- Guides the stem of a robot's sole plate, which rises 1 mm at each landing to work a switch.
- Stem: 12 mm across, anodised aluminium, returned by a light spring of 8 N.
- Housing: a 15 mm bore in an aluminium neck, open at the bottom. Heights count from the neck's lower face: the spring needs the first 7 mm and pushes up on the bush, the bore narrows to 13 mm at 47 mm, and a cross pin starts at 50.5 mm.
- The sole is 54 mm across, and the robot may land on its very edge. The stem must still slide.
- One or two landings a second, indoors, with treadmill dust and no oil.
- One a year.

Landing on the edge is what could jam it. The force then acts 27 mm off the axis, and a stem locks when friction exceeds its guided length divided by twice that offset. A 40 mm bush guides over 39 mm between its chamfers, so the limit is 39 / 54 = 0.72, well above dry acetal on anodised aluminium. A 15 mm bush would lock at 0.26, which dust could reach.

So the bush is 40 mm long and sits from 7 to 47 mm, between the spring, which bears on its lower end, and the bore's shoulder. It stays clear of the pin. Acetal runs dry and won't score the stem.

It is turned and drilled in one set-up. The outside is 15.08 mm, a light press in the bore. The inside is 12.2 mm before pressing, and closes a little as it goes in. Chamfers of 0.5 mm at both ends help the bush into the neck and the stem into the bush.

The part in CadQuery (millimetres):

```python
"""Sole bush. Long enough for a landing on the sole's edge: the stem would lock only from a friction of 0.72. Its lower end is z = 0, 7 mm above the neck's lower face."""

import cadquery as cq

LEAD_IN = 0.5
PRESS = 0.04
BUSH_PLAY = 0.2  # in acetal bushes, before they are pressed in
SOLE_STEM_D = 12
SOLE_BUSH = (15, 40)
outside = SOLE_BUSH[0] + 2 * PRESS
inside = SOLE_STEM_D + BUSH_PLAY
length = SOLE_BUSH[1]
edge = LEAD_IN

result = (
    cq.Workplane("XY")
    .circle(outside / 2)
    .circle(inside / 2)
    .extrude(length)
    .edges("%CIRCLE")
    .chamfer(edge)
)
```
